Houses the drive of a three-basket charcoal grill. Datum: the middle basket's axis on the face towards the fire; X along the face, Y up, Z away from the fire.

- Three turning sockets, 32 in diameter, pass out at X 0 and ±202.8.
- Drive plate: six M8 bolts at X 0 and ±284, Y 55 and -31.
- Firebox wall: four M8 bolts at X ±320, Y -85 and -160.
- Grill rims to both sides, 692 apart.
- Contents, about 9 kg: the motor reaches down to Y -144 and out to Z 189; a 120 mm square fan lies flat below.
- A removable cover, 3 kg, louvred and dished 25 outward, closes the far side with six M4 screws.
- Switch (10 mm bush) on top; fuse and breaker (12 mm) and cord gland (16 mm) at the -X end.
- Inside: a capacitor on an M4 screw through the -X end, three M4 earth studs through the bottom, and cable clips on two M4 clinch studs under the top.
- Drips and grease from above, heat from the fire side; wiped, not hosed.
- 300 a year.

A folded pan of 1.5 mm stainless 304 with welded corners gives a closed top and face, so drips run off. It is 690 long, 1 mm short of the rims at each side. It spans Y 78 to -180, which leaves room for the fan below, and is 170 deep. The dished cover takes the motor's last 19 mm.

The top and bottom walls have 20 mm lips turned inward. They stiffen the open side and hold the cover's clinch nuts, leaving an opening 218 high for the drive.

Socket holes of 35 mm leave 1.5 mm all round, enough for the drive plate to settle on its bolts yet narrow against grease. The bolt holes for that plate are a close 8.4 mm; those to the firebox are 9 mm.

The holes for switch, fuse and breaker each have a flat, so the parts cannot turn. Cooling air enters from below through 26 slots, 4 mm wide, which also keep fingers off the fan.

CAD program (CadQuery, mm):

```python
"""Drive box."""

import math

import cadquery as cq

SHEET = 1.5
BEND, CORNER_GAP = 2 * SHEET, 0.4
M4_HOLE = 4.5
M8_HOLE = 9
M8_CLOSE = 8.4
BOX_L = 690
BOX_TOP = 78
BOX_DEPTH = 170
BOX_H, BOX_LIP, COVER_INSET = 258, 20, 11
BOX_MID = BOX_TOP - BOX_H / 2
CHAIN_P = 6.35
STATION = 32 * CHAIN_P - 0.4  # chains join the sockets; 0.4 short of whole pitches leaves them some slack, to be tensioned
STATIONS = [(-STATION, 0), (0, 0), (STATION, 0)]
FACE_BOLTS = [(x, y) for x in (-284, 0, 284) for y in (55, -31)]
WALL_BOLTS = [(x, y) for x in (-320, 320) for y in (-85, -160)]  # near the end walls, which stiffen the face
SOCKET_HOLE = 35
FAN_AT = (-70, 95)
FAN_PITCH = 105
INLET_SLOT, INLET_PITCH, INLET_COUNT = (50, 4), (54, 6), (2, 13)  # its finger guard
COVER_SCREWS = [(x, side * (BOX_H / 2 - COVER_INSET)) for x in (-300, 0, 300) for side in (-1, 1)]
SWITCH_AT, SWITCH_D = (55, 90), 10  # the second number of an electrical part's place is its depth
FUSE_AT, BREAKER_AT, FUSE_D, BUSH_FLAT = (0, 110), (35, 110), 12, 0.6  # a flat keeps each panel part from turning
GLAND_AT = (-130, 110)
GLAND_HOLE = 16.5
CLINCH_HOLE = 5.4
CAPACITOR_AT = (-85, 110)
EARTHS_AT = [(-290, 140), (-290, 90), (40, 135)]
P_CLIPS_AT = [(-240, 120), (-40, 120)]
STUD_D = 4
UP = (True, True, False)


def folded(wide, long, height, lip=0):
    """Sheet with a wall folded up along each long side (parallel to y), and inward lips if any."""
    bends = "|Y" if lip else "|Y and <Z"
    inner_height = height - (2 * SHEET if lip else SHEET)
    inner = (
        cq.Workplane(origin=(0, 0, SHEET))
        .box(wide - 2 * SHEET, long, inner_height, centered=UP)
        .edges(bends).fillet(BEND - SHEET)
    )
    sheet = cq.Workplane().box(wide, long, height, centered=UP).edges(bends).fillet(BEND).cut(inner)
    if lip:
        mouth = cq.Workplane(origin=(0, 0, height - 2 * SHEET)).box(wide - 2 * lip, long, 2 * SHEET, centered=UP)
        sheet = sheet.cut(mouth)
    return sheet


def pan(x, y, height, lip):
    """Sheet pan with welded corners. The lips on its y walls turn inward."""

    def pair(wide, long, lip, short):
        floor = cq.Workplane().box(wide, long, BEND, centered=UP)
        walls = folded(wide, long - 2 * short, height, lip).cut(floor)
        return folded(wide, long - 2 * BEND, height, lip).union(walls)

    ends = pair(x, y, 0, 0)
    sides = pair(y, x, lip, SHEET + CORNER_GAP).rotate((0, 0, 0), (0, 0, 1), 90)
    return ends.union(sides)


FAN_HOLES = [(x * FAN_PITCH / 2, y * FAN_PITCH / 2) for x in (-1, 1) for y in (-1, 1)]


def on_top(along, depth):
    return cq.Workplane(cq.Plane((along, BOX_TOP - SHEET, depth), (1, 0, 0), (0, 1, 0)))


def on_end(up, depth):
    return cq.Workplane(cq.Plane((-BOX_L / 2, up, depth), (0, 0, 1), (-1, 0, 0)))


def flatted(place, d):
    """The hole for the bush of a panel part."""
    flat = d / 2 - BUSH_FLAT
    half = math.sqrt((d / 2) ** 2 - flat**2)
    return place.moveTo(flat, half).threePointArc((-d / 2, 0), (flat, -half)).close().extrude(SHEET, both=True)


part = pan(BOX_L, BOX_H, BOX_DEPTH, BOX_LIP).translate((0, BOX_MID, 0))

for places, d, depth in ((STATIONS, SOCKET_HOLE, SHEET), (FACE_BOLTS, M8_CLOSE, SHEET), (WALL_BOLTS, M8_HOLE, SHEET),
                         ([(x, BOX_MID + y) for x, y in COVER_SCREWS], CLINCH_HOLE, BOX_DEPTH)):
    part = part.cut(cq.Workplane(origin=(0, 0, depth)).pushPoints(places).circle(d / 2).extrude(-SHEET))

for place, d in ((on_top(*SWITCH_AT), SWITCH_D), (on_end(*FUSE_AT), FUSE_D), (on_end(*BREAKER_AT), FUSE_D)):
    part = part.cut(flatted(place, d + 0.3))
for place, d in ((on_end(*GLAND_AT), GLAND_HOLE), (on_end(*CAPACITOR_AT), M4_HOLE), *[(on_top(*at), STUD_D) for at in P_CLIPS_AT]):
    part = part.cut(place.circle(d / 2).extrude(SHEET, both=True))

# cool air comes in from below and leaves by the cover
screws = (
    cq.Workplane("XZ", origin=(0, BOX_TOP - BOX_H, 0))
    .pushPoints(EARTHS_AT + [(FAN_AT[0] + x, FAN_AT[1] + y) for x, y in FAN_HOLES])
    .circle(M4_HOLE / 2)
    .extrude(-SHEET)
)
inlet = (
    cq.Workplane("XZ", origin=(FAN_AT[0], BOX_TOP - BOX_H, FAN_AT[1]))
    .rarray(*INLET_PITCH, *INLET_COUNT)
    .slot2D(*INLET_SLOT)
    .extrude(-SHEET)
)
result = part.cut(screws).cut(inlet)
```
